- Moves one sensor target 0.25 mm outward from the end of a gripper jaw, to set the gap to a fixed sensor.
- Datum: top edge of the jaw's end face, at its middle.
- The jaw's end is 13.94 mm wide and 11.36 mm high.
- The target over it is a flat steel plate, from 7.7 mm on one side to 9.3 mm on the other, starting 0.3 mm down. Its back steps inward from 14 mm down.
- Two M4 screws clamp the stack, 4.55 mm either side of the middle and 3.4 mm down.
- Whoever sets the gap must see from both sides whether it is fitted.
- Oily air, no load but the clamping. 400 a year.

Thickness is the whole function, so I take 0.25 mm brass shim stock as it comes and laser-cut the outline. Brass C260 doesn't rust in this thin section, and no coating has to be counted into the gap.

The upper part is a tongue 15.4 mm wide with two 4.3 mm holes, so the target's own screws hold it. Below the tongue, from 5.8 to 13.2 mm down, a strip runs from −9.3 to +10 mm. It shows 1.6 mm beyond the target on one side and 0.7 mm on the other, enough to see the brass edge. It ends 0.8 mm above the step in the target's back, so the two don't meet.

The part in build123d (millimetres):

```python
"""Shim."""

from build123d import *

M4_CLEAR = 4.3
END_Y = 4.55
END_SCREW_Z = -3.4
FLAG_TOP = -0.3
PIN_FLAG_Y = (-7.7, 9.3)
SHIM_T, SHIM_Y, SHIM_Z = 0.25, (-9.3, 10), (-13.2, -5.8)


def shim_outline():
    """As (y, z): a strip that stands out on both sides of the flag."""
    # The screws pass through its tongue
    (near, far), (low, high), half = SHIM_Y, SHIM_Z, PIN_FLAG_Y[0]
    return [(near, low), (far, low), (far, high), (-half, high), (-half, FLAG_TOP), (half, FLAG_TOP), (half, high), (near, high)]


with BuildPart() as shim:
    with BuildSketch(Plane.YZ):
        Polygon(*shim_outline(), align=None)
        with Locations((END_Y, END_SCREW_Z), (-END_Y, END_SCREW_Z)):
            Circle(M4_CLEAR / 2, mode=Mode.SUBTRACT)
    extrude(amount=SHIM_T)

result = shim.part
```
